- Job: the load platform of a classroom robot, and the roof over its electronics.
- Datum: the middle of the four posts, x lengthwise, front at -x.
- It rests on four posts with M4 threads at (±40, ±40).
- Load: 5 kg, in boxes that pupils may set down off centre, up to an edge.
- Controller boards may also go on top: holes at 49 x 58 mm and 56 x 81 mm, centred, the first figure along x.
- Classes add sensors with M3 screws at positions nobody knows yet, and pass leads with small plugs down through the plate.
- It must not reach past the wheels, which end at x = ±141 and y = ±167.
- Dry rooms, frequent handling. 2,000 a year.

The hard case is 49 N on the front edge, about 100 mm beyond the posts: 4.9 N m. More than 150 mm of metal remains across the plate at the posts, so at 2 mm thick the stress is 4900 / 100 = 49 MPa. Aluminium 5052-H32 yields at about 190. The weak place is the strip in front of the foremost slot, 9.5 mm wide at its middle: 49 N on that strip alone would bring it close to yield, so a box must reach across the slot.

Unknown sensor positions call for many openings rather than a few exact holes. Each corner has a fan of eight short slots 3.5 mm wide, and 4 mm slots run along all four sides, so an M3 screw finds a place near any edge or corner. Three 12 mm holes on the centre line pass leads. Rings and crosses of arrows are cut between them.

All this is one laser path, with no tool to pay for at 2,000 a year. The sheet is then deburred, since pupils handle it, and anodised black. The front bulges to x = -140.5, just inside the wheels, which gives more platform and shows which end leads.

The model, in build123d:

```python
"""Upper deck."""

import math
from build123d import *

WHEEL_X = 101
DECK_T = 2
QUADRANTS = [(-1, -1), (1, -1), (1, 1), (-1, 1)]
DECK_L, DECK_WAIST, DECK_W = 260, 220, 250
LOBE_R = 28
LOBE_X, LOBE_Y = DECK_L / 2 - LOBE_R, DECK_W / 2 - LOBE_R
END_X = 118  # middle of a hollow end
NOSE_X = 140.5  # middle of the upper deck's round front
M4_CLEAR = 4.4
SLOT_W = 4
SIDE_SLOT_Y, SIDE_SLOT_L = 96, 117
END_SLOT_X, END_SLOT_L = 97.5, 122
NOSE_SLOT_X = -129
TAIL_SLOT_X, TAIL_SLOT_L = 110, 84
CABLE_HOLE_D, CABLE_HOLE_X = 12, 76
WINDOW_L, WINDOW_W, WINDOW_Y = 14, 8.5, 75
POST_XY = 40
BOARD_HOLE_D = 3
BOARD_PATTERNS = [(49, 58), (56, 81)]  # Raspberry Pi, and a larger controller
BOARD_HOLES = [(-33.5, 25), (-44.5, 24.5), (-33.5, 9.5), (-40.5, 9), (-36, 0.5), (-39.5, -11), (-41, -18), (-16, 1), (10.5, -2.5), (12, -23), (27.5, -10.5), (11, 25), (31.5, 25)]
CLUSTER = (WHEEL_X, 98.5)  # middle of a corner's holes
SMALL_D = 3.5
FAN_SLOTS = [(-1, 15, 98, 12), (11.5, 9, 30, 12), (-17.5, 7, 67, 14), (-9.5, 3.5, 67, 10)]  # x, y from the cluster, angle, length; each has a twin opposite
RIM_HOLES = [(63.5, 110), (116.5, 73), (86, 73)]
UPPER_HOLES = [(93.5, 70), (72, 91)]
EMBLEM = (59.5, 58.5)  # middle of the rings and crosses of arrows
ARROW_W, BARB_R = 2.6, 0.25
RING_R, RING_TAIL, RING_NECK, RING_TIP, RING_HEAD_W = 16.5, 43, 86, 110, 6
CROSS_X, CROSS_Y, CROSS_HEAD_L, CROSS_HEAD_W, CROSS_EYE = 25, 20.5, 10, 11, 7


def polar(r, angle):
    return r * math.cos(math.radians(angle)), r * math.sin(math.radians(angle))


def four(*points):
    """Each point in all four quadrants."""
    return [(sx * x, sy * y) for x, y in points for sx, sy in QUADRANTS]


def around(middle, size):
    """The corners of a rectangle."""
    return [(middle[0] + x, middle[1] + y) for x, y in four((size[0] / 2, size[1] / 2))]


POSTS = four((POST_XY, POST_XY))


def touch(along, across, middle):
    """Where an edge through (0, middle) runs tangent into the lobe about (along, across)."""
    rise = middle - across
    radius = (along ** 2 + rise ** 2 - LOBE_R ** 2) / (2 * (LOBE_R - rise))
    share = LOBE_R / (LOBE_R + radius)
    return along * (1 - share), across + (rise + radius) * share


def deck_blank(front_x):
    """Four round lobes and the arcs between them, with the first openings."""
    side = touch(LOBE_X, LOBE_Y, DECK_WAIST / 2)
    with BuildSketch() as blank:
        with BuildLine():
            for s, middle in ((1, END_X), (-1, front_x)):
                y, x = touch(LOBE_Y, LOBE_X, middle)
                ThreePointArc((s * x, -y), (s * middle, 0), (s * x, y))
                ThreePointArc((-side[0], s * side[1]), (0, s * DECK_WAIST / 2), (side[0], s * side[1]))
                for t in (1, -1):
                    RadiusArc((s * x, t * y), (s * side[0], t * side[1]), -s * t * LOBE_R)
        make_face()
        with Locations((0, SIDE_SLOT_Y), (0, -SIDE_SLOT_Y)):
            SlotOverall(SIDE_SLOT_L, SLOT_W, mode=Mode.SUBTRACT)
        with Locations((END_SLOT_X, 0), (-END_SLOT_X, 0)):
            SlotOverall(END_SLOT_L, SLOT_W, rotation=90, mode=Mode.SUBTRACT)
        with Locations((0, 0), (CABLE_HOLE_X, 0), (-CABLE_HOLE_X, 0)):
            Circle(CABLE_HOLE_D / 2, mode=Mode.SUBTRACT)
        with Locations((0, WINDOW_Y), (0, -WINDOW_Y)):
            Rectangle(WINDOW_L, WINDOW_W, mode=Mode.SUBTRACT)
        with Locations(*POSTS):
            Circle(M4_CLEAR / 2, mode=Mode.SUBTRACT)
        with Locations(*four(*RIM_HOLES)):
            Circle(SLOT_W / 2, mode=Mode.SUBTRACT)
        with Locations(*[p for size in BOARD_PATTERNS for p in around((0, 0), size)]):
            Circle(BOARD_HOLE_D / 2, mode=Mode.SUBTRACT)
    return blank.sketch


def ring_of_arrows():
    inner, outer = RING_R - ARROW_W / 2, RING_R + ARROW_W / 2
    with BuildSketch() as arrow:
        with BuildLine():
            barbs = Polyline(polar(outer, RING_NECK), polar(RING_R + RING_HEAD_W / 2, RING_NECK), polar(RING_R, RING_TIP), polar(RING_R - RING_HEAD_W / 2, RING_NECK), polar(inner, RING_NECK))
            RadiusArc(barbs @ 1, polar(inner, RING_TAIL), inner)
            Line(polar(inner, RING_TAIL), polar(outer, RING_TAIL))
            RadiusArc(polar(outer, RING_TAIL), barbs @ 0, -outer)
        make_face()
        fillet(arrow.vertices(), BARB_R)
    with BuildSketch() as ring:
        with PolarLocations(0, 4):
            add(arrow.sketch)
        Circle(SMALL_D / 2)
    return ring.sketch


def cross_of_arrows():
    with BuildSketch() as cross:
        RegularPolygon(CROSS_EYE, 4)
        for angle, tip in ((0, CROSS_X), (90, CROSS_Y), (180, CROSS_X), (270, CROSS_Y)):
            neck, w, h = tip - CROSS_HEAD_L, ARROW_W / 2, CROSS_HEAD_W / 2
            Polygon((0, -w), (neck, -w), (neck, -h), (tip, 0), (neck, h), (neck, w), (0, w), align=None, rotation=angle)
    return cross.sketch


blank, ring, cross = deck_blank(NOSE_X), ring_of_arrows(), cross_of_arrows()
other_way = mirror(ring, Plane.YZ)
fans = [Location((sx * (CLUSTER[0] + s * x), sy * (CLUSTER[1] + s * y)), sx * sy * angle) for x, y, angle, _ in FAN_SLOTS for sx, sy in QUADRANTS for s in (1, -1)]
with BuildPart() as deck:
    with BuildSketch():
        add(blank)
        with Locations((NOSE_SLOT_X, 0)):
            SlotOverall(END_SLOT_L, SLOT_W, rotation=90, mode=Mode.SUBTRACT)
        with Locations((TAIL_SLOT_X, 0)):
            SlotOverall(TAIL_SLOT_L, SLOT_W, rotation=90, mode=Mode.SUBTRACT)
        for k, (*_, length) in enumerate(FAN_SLOTS):
            with Locations(*fans[8 * k:8 * k + 8]):
                SlotOverall(length, SMALL_D, mode=Mode.SUBTRACT)
        with Locations(*four(CLUSTER, *UPPER_HOLES)):
            Circle(SMALL_D / 2, mode=Mode.SUBTRACT)
        with Locations(*BOARD_HOLES):
            Circle(BOARD_HOLE_D / 2, mode=Mode.SUBTRACT)
        for (sx, sy), emblem in zip(QUADRANTS, (other_way, cross, ring, cross)):
            with Locations((sx * EMBLEM[0], sy * EMBLEM[1])):
                add(emblem, mode=Mode.SUBTRACT)
    extrude(amount=DECK_T)

result = deck.part
```
